One contact plate is to serve both ends of a toy's battery circuit: at one end it touches the plus pole of an AAA cell, at the other it carries a coil spring, 3.4 mm across and of 0.3 mm wire, for the minus end. From the cell's axis, the holder's roof lies 5.3 mm above, is 1.2 mm thick and has an opening 3.6 mm wide. A rib on one side leaves 4.8 mm of width, and the wall on the other 5.5. The plate slides up into a gap of 0.4 mm. At the plus end, lips above the pole reach 1.4 mm from the end wall and stop a cell put in the wrong way round, which must not touch the contact. A stranded wire, 1 mm across over its insulation, is soldered on above the roof. The current peaks at 1.6 A, and the contact must stay clean through years of indoor use. The toy sells 200,000 a year with two in each, so 400,000 are needed.

Current, solder and a thin gap point to sheet metal. I blank the contact from 0.3 mm brass and plate it with nickel, which keeps the surface clean and still takes solder.

The plate is 9.2 mm wide and 8.2 high, with corners rounded to 0.6 mm so that it slides in without shaving the plastic. A tag 3.2 mm wide passes through the roof and stands 3.7 mm above it, with a 1.1 mm hole for the wire. Beside that hole the current density peaks at 1.6/(2.1 × 0.3) = 2.5 A/mm², which is harmless.

A pip 0.5 mm high, embossed on the cell's axis, does two jobs. On the plus side it reaches the pole, yet its tip, 0.3 + 0.5 = 0.8 mm from the wall, stays 0.6 mm short of a reversed cell. On the minus side its 2.6 mm foot fits inside the spring's 2.8 mm and centres it for soldering. One tool therefore makes both contacts.

CAD program (CadQuery, mm):

```python
"""End contact."""

import cadquery as cq

BAY_ROOF = 10.8
CELL_Z = 5.5
CONTACT_T, CONTACT_W, CONTACT_R, CONTACT_FOOT, TAG, TAG_HOLE_D = 0.3, 9.2, 0.6, 2.6, (3.2, 4.9), 1.1
TAG_HOLE = (0, BAY_ROOF - CELL_Z + TAG[1] - TAG[0] / 2)
PIP_D, PIP_H = 1.6, 0.5  # a pip meets each plus pole and centres each spring


def pip(x, z):
    return cq.Workplane(obj=cq.Solid.makeCone(PIP_D / 2 + PIP_H, PIP_D / 2, PIP_H, pnt=cq.Vector(x, 0, z)))


def end_outline():
    """x and y, round the plate and its solder tag."""
    low, high = CONTACT_FOOT - CELL_Z, BAY_ROOF - CELL_Z
    half = [(CONTACT_W / 2, low), (CONTACT_W / 2, high), (TAG[0] / 2, high), (TAG[0] / 2, high + TAG[1])]
    return half + [(-x, y) for x, y in half[::-1]]


high = BAY_ROOF - CELL_Z
tag_root = cq.selectors.BoxSelector((-TAG[0] / 2 - 0.1, high - 0.1, 0), (TAG[0] / 2 + 0.1, high + 0.1, CONTACT_T))

contact = (
    cq.Workplane("XY")
    .polyline(end_outline())
    .close()
    .moveTo(*TAG_HOLE)
    .circle(TAG_HOLE_D / 2)
    .extrude(CONTACT_T)
    .edges("|Z and (<X or >X or >Y)")
    .fillet(CONTACT_R)
    .edges("|Z")
    .edges(tag_root)
    .fillet(0.2)
    .union(pip(0, CONTACT_T))
    .cut(pip(0, 0))
)

result = contact
```
